The upright sheet-metal wall of a drive housing has an inspection opening, 68 mm wide and 56 mm high, through which a fitter gets at cable glands. It needs a lid. Centred on the opening, the wall carries four M4 nuts at the corners of an 86 x 62 mm rectangle. A bought knob, held by an M6 screw from behind, goes in the middle of the lid for handling. The lid sees splashing rain and a hand's pull, and nothing inside needs it to be watertight. Quantity: 120 a year.

Four screws hold the lid flat against the wall, so it needs no bent rim: it is a laser-cut blank of 1.5 mm DC01 with five holes.

At 100 x 76 mm it reaches 7 mm beyond the screw centres all round. It laps the wall by 16 mm at the sides and by 10 mm above and below the opening, which keeps splashes out without a gasket. Driven water could still creep behind it; that is accepted here.

The corner holes are 4.5 mm for M4 and the middle one is 6.6 mm for the knob's M6 screw. The corners are rounded to 5 mm, since the lid is handled when it is off.

The model, in CadQuery:

```python
"""Side hatch."""

import cadquery as cq

SIDES = (1, -1)  # both ways from the middle
CLEAR = {3: 3.4, 4: 4.5, 5: 5.5, 6: 6.6, 8: 9, 10: 11, 12: 13.5, 16: 17.5}
SKIN = 1.5
SIDE_HATCH = (100, 76)
SIDE_HATCH_SCREWS = (86, 62)


def corners(length, width):
    return [(a * length / 2, b * width / 2) for a in SIDES for b in SIDES]


def plate(length, width, thickness, radius=0, holes=()):
    """A rectangular plate on Z = 0, with holes as (diameter, places)."""
    part = cq.Workplane("XY").rect(length, width).extrude(thickness)
    if radius:
        part = part.edges("|Z").fillet(radius)
    for d, places in holes:
        part = part.cut(cq.Workplane("XY").pushPoints(places).circle(d / 2).extrude(thickness))
    return part


result = plate(*SIDE_HATCH, SKIN, 5, [(CLEAR[4], corners(*SIDE_HATCH_SCREWS)), (CLEAR[6], [(0, 0)])])
```
